- Houses the strain-wave gear and output bearing that turn a robot's load about a vertical axis.
- Datum: the flat underside of the wrist frame, with ten M4 tapped holes on a 94 mm circle.
- The gear's fixed ring is 70 mm across and 7.5 mm wide. Its upper 2.5 mm sits in the frame's bore and centres there; the rest is in this part. Twelve M3 screws on a 62 mm circle hold it from above.
- Inside turns a 51 mm cup.
- The bearing is 65 mm across and 10 mm wide. Its top lies 29.5 mm below the datum, and it must stand 2.05 mm out at the bottom.
- A ring below clamps it with 16 M3 screws on a 75 mm circle.
- O-rings of 1.5 mm cord, 72 mm bore above and 65 mm below, keep the grease in.
- Peak torque 74 N m; hanging load 98 N. 300 a year.

The gear only runs well if its ring and the bearing are coaxial, so both seats are bored in one turned piece. It hangs far out on the arm, hence 6061 aluminium, turned from a sawn slug and painted with the seats masked.

There is no spigot toward the frame. The gear's ring already bridges both parts, and a second register would fight it. The ring sits 5 mm deep in a 70 mm bore, and a 54 mm bore below clears the cup. The bearing seat is 7.95 mm deep, which leaves a bearing of exactly 10 mm standing out as asked. Bought ones can be some hundredths narrower, and the ring would then not clamp them, so each seat is cut to its bearing's measured width less 2.05 mm.

A 103 mm flange, 10 mm thick, takes the ten M4 screws. At about 4 kN each their friction holds 10 × 4 × 0.15 × 47 = 280 N m, well over the peak. Below it the body shrinks to 83 mm, just enough for the 16 tapped holes outside the bearing. A shallow rebate at each end holds its O-ring.

The model, in FreeCAD:

```python
"""Wrist housing. Its axis is z, which points up; the datum, the frame's underside, lies at z = -33."""

import math
import FreeCAD as App
import Part
from FreeCAD import Vector

LEAD = 0.6  # lead-in of bores and spigots
PITCH = {3: 0.5, 4: 0.7, 5: 0.8, 6: 1, 8: 1.25, 10: 1.5, 12: 1.75, 14: 2, 16: 2, 25: 1.5}
CLEAR = {3: 3.4, 4: 4.5, 5: 5.5, 6: 6.6, 8: 9, 10: 11, 12: 13.5, 14: 15.5}


def circle_of(diameter, count, first=0.0):
    return [(diameter / 2 * math.cos(a), diameter / 2 * math.sin(a)) for a in (math.radians(first + 360 * k / count) for k in range(count))]


O_RING, THIN_O_RING = 2, 1.5  # cords
GROOVE = {O_RING: (2.7, 1.6), THIN_O_RING: (2.1, 1.2)}  # width and depth
WRIST_UNDER = -33
J4_FLANGE, J4_FLANGE_THICK, J4_BODY, J4_CIRCLE, J4_SCREWS = 103, 10, 83, 94, 10
J4_RING = 72
WAVE_OUTER, WAVE_CIRCLE, WAVE_SCREWS = 70, 62, 12  # strain wave set 20
WAVE_SEAT, WAVE_ROOM = -38, 54
ROLLER_OUTER = 65
ROLLER_WIDE = 10
ROLLER_UNDER = -72.5
RING_NIP = 0.05
RING_PILOT = 2
RING_CIRCLE = 75
RING_SCREWS = 16


def chamfered(points):
    """A polygon's corners; (a, b, c) is broken by a chamfer of c."""
    out = []
    for before, p, after in zip(points[-1:] + points[:-1], points, points[1:] + points[:1]):
        for q in (before, after) if len(p) > 2 else (p,):
            step = p[2] / math.dist(p[:2], q[:2]) if len(p) > 2 else 0
            out.append((p[0] + (q[0] - p[0]) * step, p[1] + (q[1] - p[1]) * step))
    return out


def half_section(points):
    """The half section (radius, height) of a round piece."""
    corners = [Vector(r, 0, z) for r, z in chamfered(points)]
    return Part.Face(Part.makePolygon(corners + corners[:1]))


def round_body(points):
    return half_section(points).revolve(Vector(0, 0, 0), Vector(0, 0, 1), 360)


def sink(z, points, profile, up=False):
    """Round holes from height z, down or up, one at each point; the profile is (diameter, depth) from the mouth inward."""
    way = 1 if up else -1
    section = [(0, z + way * profile[0][1]), *((d / 2, z + way * deep) for d, deep in profile)]
    if profile[-1][0]:
        section.append((0, z + way * profile[-1][1]))
    hole = round_body(section)
    return [hole.translated(Vector(x, y, 0)) for x, y in points]


def point_of(diameter):
    return diameter / 2 / math.tan(math.radians(70))


def core_drill(thread):
    return round(thread - PITCH[thread] + 0.01, 1)


def tapped(z, points, thread, deep, up=False):
    core, floor = core_drill(thread), deep + 2 * PITCH[thread]
    return sink(z, points, [(thread, 0), (thread, deep), (core, deep), (core, floor), (0, floor + point_of(core))], up)


def drilled(z, points, diameter, deep, up=False):
    return sink(z, points, [(diameter, 0), (diameter, deep)], up)


def rebate_of(spigot, cord):
    """Diameter and depth of the rebate for an O-ring that lies round a spigot."""
    return spigot + 2 * GROOVE[cord][0], GROOVE[cord][1]


J4_HOLES = circle_of(J4_CIRCLE, J4_SCREWS, 18)
ROLLER_TOP = ROLLER_UNDER + ROLLER_WIDE
J4_FLANGE_UNDER = WRIST_UNDER - J4_FLANGE_THICK
HOUSING_UNDER = ROLLER_UNDER + RING_PILOT + RING_NIP
RING_REBATE, SPLINE_REBATE = rebate_of(ROLLER_OUTER, THIN_O_RING), (J4_RING + 2 * THIN_O_RING, GROOVE[THIN_O_RING][1])
J4_HOUSING_SECTION = [(ROLLER_OUTER / 2, HOUSING_UNDER + RING_REBATE[1], 0.3), (RING_REBATE[0] / 2, HOUSING_UNDER + RING_REBATE[1]), (RING_REBATE[0] / 2, HOUSING_UNDER),
                      (J4_BODY / 2, HOUSING_UNDER, 0.3), (J4_BODY / 2, J4_FLANGE_UNDER), (J4_FLANGE / 2, J4_FLANGE_UNDER, LEAD), (J4_FLANGE / 2, WRIST_UNDER, 0.3),
                      (SPLINE_REBATE[0] / 2, WRIST_UNDER), (SPLINE_REBATE[0] / 2, WRIST_UNDER - SPLINE_REBATE[1]), (WAVE_OUTER / 2, WRIST_UNDER - SPLINE_REBATE[1], 0.3), (WAVE_OUTER / 2, WAVE_SEAT), (WAVE_ROOM / 2, WAVE_SEAT),
                      (WAVE_ROOM / 2, ROLLER_TOP), (ROLLER_OUTER / 2, ROLLER_TOP)]
SPLINE_HOLES = circle_of(WAVE_CIRCLE, WAVE_SCREWS)
RING_HOLES = circle_of(RING_CIRCLE, RING_SCREWS)

housing = round_body(J4_HOUSING_SECTION)
housing = housing.cut(drilled(J4_FLANGE_UNDER, J4_HOLES, CLEAR[4], J4_FLANGE_THICK, up=True))
housing = housing.cut(tapped(WAVE_SEAT, SPLINE_HOLES, 3, 8))
housing = housing.cut(tapped(HOUSING_UNDER, RING_HOLES, 3, 9, up=True))

result = housing
Part.show(result)
```
